When a robot arm's turret overruns its turn, a lug on it strikes a polyurethane collar, and this part holds that collar on the base. It stands in a slot in the base's top face, 34 mm long radially, 20.1 mm wide and 20 mm deep, with 6.5 mm corner radii and an M6 thread 10 mm deep in the middle of the floor; the outermost 3 mm of its length run out through the base's side, so that end is open; the collar above is 18 mm high with a 19.8 mm square hole, and a conduit sweeps past 23 mm above the top face. The worst blow is 170 J; with 10 mm of give in the collar it peaks near 34 kN, across the slot's width and 10 mm above the top face, in either direction, in a dusty and oily shop, and 400 are needed a year.

The blow has to go into the slot's flanks, not into a screw. A plain square block does that: 20 mm bright C45 bar, sawn to 38 mm, so that 20 mm sit in the slot and 18 mm carry the collar. With 0.1 mm of play it drops in without fitting.

Bending at the slot's mouth gives 34,000 N × 10 mm / (20³/6 mm³) = 255 MPa, and about 300 MPa a few millimetres deeper, below the roughly 400 MPa yield of bright-drawn C45.

One M6 screw down the middle only keeps the block from lifting and from sliding along the slot. Its head sits in a counterbore 11 mm across and 6.4 mm deep, below the top, so nothing stands up toward the conduit. The collar grips the square by 0.2 mm and needs no fastener. Tumbling takes off the saw's burrs, and blackening is enough against rust here.

CAD program (OpenSCAD, mm):

```openscad
// Stop block. z = 0 is its underside, on the slot's floor, 20 mm below the base's top face.

$fn = 96;

CLEARANCE = 6.6;    // for an M6 screw
COUNTERBORE = 11;
COUNTERBORE_DEPTH = 6.4;

DRUM_HEIGHT = 225;
LUG_TOP = 243;
STOP_SIDE = 20;
STOP_SUNK = 20;
STOP_HEIGHT = STOP_SUNK + LUG_TOP - DRUM_HEIGHT;

eps = 0.01;

difference() {
    translate([-STOP_SIDE / 2, -STOP_SIDE / 2, 0])
        cube([STOP_SIDE, STOP_SIDE, STOP_HEIGHT]);

    translate([0, 0, STOP_HEIGHT - COUNTERBORE_DEPTH])
        cylinder(d = COUNTERBORE, h = COUNTERBORE_DEPTH + eps);

    translate([0, 0, -eps])
        cylinder(d = CLEARANCE, h = STOP_HEIGHT + 2 * eps);
}
```
